In a robot that lifts shelves by a crank, the upright 10 mm plate that holds the crank's gearbox is twisted at every lift, and this part must steady that plate's front edge with 2.8 kN sideways, up to 138 above the floor plate, for a million lifts. Heights are from the floor plate's top and widths from the centre plane, left positive: the gearbox plate stands at −22 to −12 and is 193 high, side webs have their inner faces at ±216, and the floor has slots of 40 by 6 at ±180. Lift links at ±95 to ±129 swing down just ahead, their 17 mm radius eyes centred 56 high and 13 in front of the part, a connecting rod crosses above it at 24 to 36, never lower than 110, and two cable bundles of up to about 6 mm run through at ±66, 17 high; 400 are needed a year.

The force lies in one plane, so a flat plate standing in that plane takes it without bending out. I cut it from 6 mm S235 and weld it to the floor, both side webs and the gearbox plate.

It spans the full 432 between the webs. At the ends it is only 38 high, which leaves about 5 mm between its top edge and the link eyes, but only about 3 mm at the right link's inner edge, where the 40 radius has begun to rise. At the gearbox plate's front edge it rises to 170, so it holds the edge above the height of the force.

The rise starts from a foot 173 wide and narrows upward, as the bending does. Radii of 20 and 40 at its corners keep the cut edge free of notches under repeated load. On the left its slope stays well below the connecting rod.

Two tabs set it in the floor slots before welding. The cables pass through 20 mm holes, large enough for a grommet.

CAD program (build123d, mm):

```python
"""Cross rib."""

from functools import cache
from build123d import *

SIDES = (1, -1)  # the robot's left (+x), then its right
FLOOR_Z = 30
FRAME_T = 6
TAB_L = 40
TAB_H = 5
WEB_X = 222
PLATE_T = 20  # the lever between a lift link's two plates
LEVER_X = 112
LINK_T = 6
LINK_GAP = 0.5
LINK_GRIP = PLATE_T + 2 * (LINK_GAP + LINK_T)
MOTOR_WEB_X = -22
RIB_Z = 68
RIB_CREST = 200
RIB_TAB_X = 180
LEAD_WAYS, LEAD_WAY_D, LEAD_WAY_Z = (-66, 66), 20, 47  # where the floor's harnesses cross it


def outline(points):
    """A polygon; a third number rounds that corner."""
    with BuildSketch() as s:
        with BuildLine():
            Polyline([p[:2] for p in points], close=True)
        make_face()
        for x, y, r in (p for p in points if len(p) > 2):
            fillet(s.vertices().sort_by_distance((x, y, 0))[0], r)
    return s.sketch


def prism(sketch, z0, z1, plane=Plane.XY, mode=Mode.ADD):
    extrude(plane.offset(z0) * sketch, amount=z1 - z0, dir=plane.z_dir, mode=mode)


def boss(d, z0, z1, points=((0, 0),), plane=Plane.XY, mode=Mode.ADD):
    with BuildSketch(plane.offset(z0)) as s:
        with Locations(*points):
            Circle(d / 2)
    extrude(s.sketch, amount=z1 - z0, dir=plane.z_dir, mode=mode)


def holes(d, z0, z1, points=((0, 0),), plane=Plane.XY):
    boss(d, z0, z1, points, plane, Mode.SUBTRACT)


def oblong(x0, x1, y0, y1):
    return outline([(x0, y0), (x1, y0), (x1, y1), (x0, y1)])


@cache
def make_cross_rib():
    """Runs from side web to side web, and ties the front edge of the gearbox plate (the motor web) to the floor; y runs up, and the floor plate's top is at y = 30."""
    end, flank = WEB_X - FRAME_T, LEVER_X - LINK_GRIP / 2 - 4
    with BuildPart() as p:
        prism(outline([(-end, FLOOR_Z), (end, FLOOR_Z), (end, RIB_Z), (flank, RIB_Z, 20), (-4, RIB_Z + 50, 20), (-4, RIB_CREST, 4), (MOTOR_WEB_X - 10, RIB_CREST, 4),
                       (10 - flank, RIB_Z, 40), (-end, RIB_Z)]), 0, FRAME_T)
        for x in (s * RIB_TAB_X for s in SIDES):
            prism(oblong(x - TAB_L / 2, x + TAB_L / 2, FLOOR_Z - TAB_H, FLOOR_Z), 0, FRAME_T)
        holes(LEAD_WAY_D, 0, FRAME_T, [(x, LEAD_WAY_Z) for x in LEAD_WAYS])
    return p.part


result = make_cross_rib()
```
